A rod frame that steadies bottles on a turntable slides up and down four 20 mm stainless steel uprights to suit the bottle's height, and this piece joins it at each corner. Taking the upright's axis and the frame's mid-height as datum, two 14 mm stainless steel rods arrive from each of two sides at right angles, 8.5 mm above and below mid-height, and end 14 mm short of the axis. The rods must not slip or turn. An operator resets the height by hand without tools at this piece; a separate collar underneath bears the weight. If a hold-down jams, its lifter pulls the frame up with 190 N, half at each of two corners. Glaze mist and wash water are always present. Eighty are made a year.

Everything meets in one solid block of 52 × 52 × 42 mm. The upright passes through a 20.25 mm bore, which slides freely. Each rod enters an 18.5 mm deep socket, and 3.4 mm of metal remains between the socket's end and the upright's bore. The height leaves 5.4 mm above and below the rods.

An M8 hole on one face takes a hand lever that presses on the upright. At 5 N m it pushes with about 3 kN, and at a friction of 0.15 that holds over 400 N against the 95 N of a jam. Each rod has its own M6 set screw, from the side at right angles to it.

Bores along three axes suit milling from a block. Aluminium 6061 cuts quickly and keeps the turning frame light. Left uncoated it would not suit the wet: against the stainless upright and rods bare aluminium corrodes, and the crust can seize the bore that must slide by hand. The finish is therefore sealed anodising, 20 µm thick, which takes about 0.02 mm of the bore's 0.25 mm clearance and leaves 0.23 mm. The upright edges have a 3 mm radius.

CAD program (build123d, mm):

```python
"""Corner block."""

from build123d import *

RIGHT, BACK, UP = Vector(1, 0, 0), Vector(0, 1, 0), Vector(0, 0, 1)
LEFT = -RIGHT
FRONT = -BACK
CUT = Mode.SUBTRACT
ON_BASE = (Align.CENTER, Align.CENTER, Align.MIN)
LEAD_IN = 0.5
UPRIGHT_D = 20
CROSS_D = 14
CROSS_GAP = 17
CROSS_END = 14
CLAMP_H, CORNER_OUT, CORNER_IN, CORNER_SCREW = 42, 20, 32, 23


def at(point, way, x=None):
    """The place at a point whose z axis runs along way."""
    return Plane(origin=point, z_dir=way, x_dir=x).location


def each(points, way):
    return [at(p, way) for p in points]


def grid(xs, ys, zs):
    return [(x, y, z) for x in xs for y in ys for z in zs]


def both(pitch, middle=0):
    return (middle - pitch / 2, middle + pitch / 2)


def level(z, x=0, y=0):
    return Plane((x, y, z))


def boss(d, points, way, length, mode=Mode.ADD):
    with Locations(*each(points, way)):
        Cylinder(d / 2, length, align=ON_BASE, mode=mode)


def bore(d, points, way, depth):
    boss(d, points, way, depth, CUT)


def sink(d, small, points, way):
    """A 90 degree countersink."""
    with Locations(*each(points, way)):
        Cone(d / 2, small / 2, (d - small) / 2, align=ON_BASE, mode=CUT)


def seat(d, points, way, depth):
    """A fitting bore with its lead-in."""
    bore(d, points, way, depth)
    sink(d + 2 * LEAD_IN, d, points, way)


def prism(plane, corners, depth, radius=0, mode=Mode.ADD):
    with BuildSketch(plane) as outline:
        Polygon(*corners, align=None)
        if radius:
            fillet(outline.vertices(), radius)
    extrude(outline.sketch, depth, dir=plane.z_dir, mode=mode)


def slab(plane, us, vs, depth, radius=0, mode=Mode.ADD):
    prism(plane, [(us[0], vs[0]), (us[1], vs[0]), (us[1], vs[1]), (us[0], vs[1])], depth, radius, mode)


socket = CORNER_IN - CROSS_END + 0.5
with BuildPart() as corner:
    slab(level(-CLAMP_H / 2), (-CORNER_IN, CORNER_OUT), (-CORNER_OUT, CORNER_IN), CLAMP_H, 3)
    seat(UPRIGHT_D + 0.25, [(0, 0, -CLAMP_H / 2)], UP, CLAMP_H)  # size before sealed anodising, which takes 0.02 of the clearance
    seat(CROSS_D + 0.25, grid([-CORNER_IN], [0], both(CROSS_GAP)), RIGHT, socket)
    seat(CROSS_D + 0.25, grid([0], [CORNER_IN], both(CROSS_GAP)), FRONT, socket)
    bore(8, [(CORNER_OUT, 0, 0)], LEFT, CORNER_OUT)
    bore(6, grid([-CORNER_SCREW], [-CORNER_OUT], both(CROSS_GAP)), BACK, CORNER_OUT)  # a set screw on each rod's end
    bore(6, grid([CORNER_OUT], [CORNER_SCREW], both(CROSS_GAP)), LEFT, CORNER_OUT)

result = corner.part
```
